Under each fork of a pallet truck, a two-roller bogie rocks on one pin and carries 6.6 kN, with knocks of perhaps three times that at floor joints. Two rocker arms, 20 mm thick and 126 mm over their outer faces, hold the pin in dry 16 mm bushes. The bogie's 6 mm side plates, bored 16 mm, sit just inside them, 79 mm apart between middles. A 1 mm shim lies outside one arm, and the fork's flanks leave 150 mm; when the fork is raised, they stand clear above the pin. It must come out with hand tools on site; water and grit get at it, and 400 are wanted a year.

Half the load acts 13.5 mm from arm to side plate: 3,300 × 13.5 = 45 N m. On a 15.95 mm pin that is 112 MPa, and about 335 in a knock. 42CrMo4, hardened and tempered, carries that easily. Dry bushes want a smooth surface that doesn't rust, so the pin is ground and hard-chromed.

It is turned from bar with a head, 22 mm across and 3 mm high, that bears on the shim. At the other end a 15.2 mm groove takes a standard 16 mm circlip, so one pair of pliers frees it once the fork is raised and propped. From head to groove there are 127.2 mm: arms, shim and 0.2 mm of play.

Beyond that the pin runs on to 131 mm, which leaves a shoulder behind the clip, and ends in a 1 mm chamfer. Overall it is 134 mm long, 16 less than the fork allows.

The part in CadQuery (millimetres):

```python
"""Bogie pin."""

import cadquery as cq

LEAD_IN = 0.5
FORK_W = 160
FORK_T = 5
STIFFENER_T = 10
STIFFENER_Y = FORK_W / 2 - FORK_T - STIFFENER_T / 2
SMALL_PIN = 16
PIN_PLAY = 0.05
PIN_HEAD, PIN_END, CLIP_GROOVE = (22, 3), 4, (15.2, 1.1)  # groove for DIN 471 16 x 1
CLIP_PLAY, PIN_SHIM = 0.2, 1  # the shim ring under the head, chosen on assembly, takes up what the welded rocker arms leave
FORK_GAP = 2 * STIFFENER_Y - STIFFENER_T
ROCKER_PLAY = 2
HUB_L = FORK_GAP - 2 * ROCKER_PLAY


def clevis_pin_section(grip):
    r, (head, high), (groove, wide), end = (SMALL_PIN - PIN_PLAY) / 2, PIN_HEAD, CLIP_GROOVE, -grip - PIN_END
    clip = -grip - CLIP_PLAY
    return [(0, end), (r - 1, end), (r, end + 1), (r, clip - wide), (groove / 2, clip - wide), (groove / 2, clip), (r, clip), (r, 0),
            (head / 2, 0), (head / 2, high - LEAD_IN), (head / 2 - LEAD_IN, high), (0, high)]


pin = (
    cq.Workplane("XZ")
    .polyline(clevis_pin_section(HUB_L + PIN_SHIM))
    .close()
    .revolve(360, (0, 0), (0, 1))
)

result = pin
```
